Part: the rear cross member of a palletizing robot's base frame.

Two long beams, 50 mm wide and 100 mm high, are welded to its front face, 275 mm each side of the middle and flush at top and bottom. From each end an outrigger slides in, a 90 mm square tube, 560 mm long. When pushed in, it reaches from 130 to 690 mm from the middle. It has five M8 threads under its top wall, at 180, 280, 380, 480 and 580 mm. The customer can pull it out by 100, 200 or 300 mm, and two screws must hold it each time. Two foot plates, 70 mm wide, are welded underneath at ±560 mm.

An outrigger's foot, 722 mm from the middle when pushed in, pushes up with as much as 3,500 N. The frame stands on a warehouse floor. One goes into each of 200 stations a year.

A 100 mm square tube with 3 mm walls suits both neighbours. It matches the long beams' height, and its 94 mm inside takes the 90 mm outriggers with 4 mm of play. The screws draw them up against the top wall.

Length is 1,260 mm. The ends then reach 35 mm past the foot plates, and an outrigger that is pulled out by 300 mm still has 200 mm inside.

Each side has two 9 mm holes in the top wall, at 480 and 580 mm. These are the two places where a thread lies at every setting: the outer pair when pushed in, the inner pair when fully out.

With the outriggers in, the foot bends the beam at the long beam's centre line with 3,500 × 0.447 = 1,570 N·m, about 45 MPa. Pulled out by 300 mm, the same push bends it there with 3,500 × 0.747 = 2,610 N·m, about 75 MPa. Even so, S235 is ample and welds easily. The piece is standard tube, sawn square and drilled in a jig.

The part in FreeCAD (millimetres):

```python
"""Cross beam."""

import FreeCAD as App
import Part
from FreeCAD import Vector

CLEAR = {3: 3.4, 4: 4.5, 5: 5.5, 6: 6.6, 8: 9, 10: 11, 12: 13.5}
CROSS = (100, 100, 3)
CROSS_L = 1260
OUTRIGGER_BOLTS = (480, 580)


def rounded_bar(w, h, r, length):
    """A bar along x, centred on the origin, with its long edges rounded."""
    bar = Part.makeBox(length, w, h, Vector(-length / 2, -w / 2, -h / 2))
    return bar.makeFillet(r, [e for e in bar.Edges if e.BoundBox.XLength > length / 2])


def box_section(w, h, wall, length, r=None):
    """A rectangular steel tube, EN 10219."""
    r = r or 2 * wall
    outer = rounded_bar(w, h, r, length)
    inner = rounded_bar(w - 2 * wall, h - 2 * wall, r - wall, length + 2)
    return outer.cut(inner)


CROSS_HOLES = [side * y for y in OUTRIGGER_BOLTS for side in (-1, 1)]
section = CROSS
length = CROSS_L
holes = [(CLEAR[8], y) for y in CROSS_HOLES]

part = box_section(*section, length)
for d, x in holes:
    bottom = Vector(x, 0, section[1] / 2 - section[2] - 1)
    part = part.cut(Part.makeCylinder(d / 2, section[2] + 2, bottom))

result = part
Part.show(result)
```
